Please design the removable half of the bearing at the lower end of a sewing machine's needle rod. It closes round a ball-shaped crank pin from below.

From the ball's centre: the ball is 19.94 mm in diameter, hardened and ground. The rod's half ends in a flat face through the centre, 34 mm long and 12 mm wide, 7 mm thick at its ends, and it can be tapped. The crank's cheeks stand 9 mm to each side, and the 14 mm pin runs between them and the ball. The rod leans up to 1.5° sideways. The crank turns at 1,200 r/min, and oil drips down the rod. Allow 400 N pulling the cap off the rod, once every turn. The cap must come off for fitting. Quantity: 300 a year.

A hardened ball under oil wants a softer partner, so the cap is phosphor bronze, milled, with a 20 mm half-ball seat. That gives 0.06 mm of clearance. Seen along the pull, the seat is a 20 mm circle cut to 12 mm wide, about 225 mm², so pressure is only 400 / 225 = 1.8 MPa.

I keep the cap 12 mm wide like the rod's half. That leaves 3 mm to each crank cheek, and where the flat sides cut the seat the mouth is 16 mm across, which still clears the pin by about 0.8 mm when the rod leans.

Two ears 7 mm thick take M4 cap screws, 13.2 mm either side of the centre. Closer in, the holes would break into the seat: about 1 mm of wall is left at the joint face. The crown between the ears is 18 mm wide, which lets the screw heads pass, and 3 mm thick over the ball. A 2 mm hole with a small countersink runs through it.

CAD program (CadQuery, mm):

```python
"""Big end cap, drawn upside down: the origin is the ball's centre, and +Z points down, away from the rod."""

import cadquery as cq

CRANK_BALL = 20
CLEAR = 4.5

wide, off, d, ear = 12, 13.2, 4, 7  # width, screw offset, screw size, ear height
top = CRANK_BALL / 2 + 3

# The ears, with a clearance hole for each screw
ears = (
    cq.Workplane("XY")
    .box(2 * (off + d - 0.2), wide, ear, centered=(True, True, False))
    .edges("|Z")
    .fillet(2.5)
    .faces(">Z")
    .workplane(origin=(0, 0, 0))
    .pushPoints([(-off, 0), (off, 0)])
    .hole(CLEAR)
)

# The crown over the ball
crown = (
    cq.Workplane("XY")
    .box(2 * (off - d - 0.2), wide, top, centered=(True, True, False))
    .edges("|Y and >Z")
    .fillet(2)
)

# Half a ball shell, with a countersunk hole at the top
result = (
    ears.union(crown)
    .faces(">Z")
    .workplane(origin=(0, 0, 0))
    .cskHole(2, 3.5, 90)
    .cut(cq.Workplane("XY").sphere(CRANK_BALL / 2))
)
```
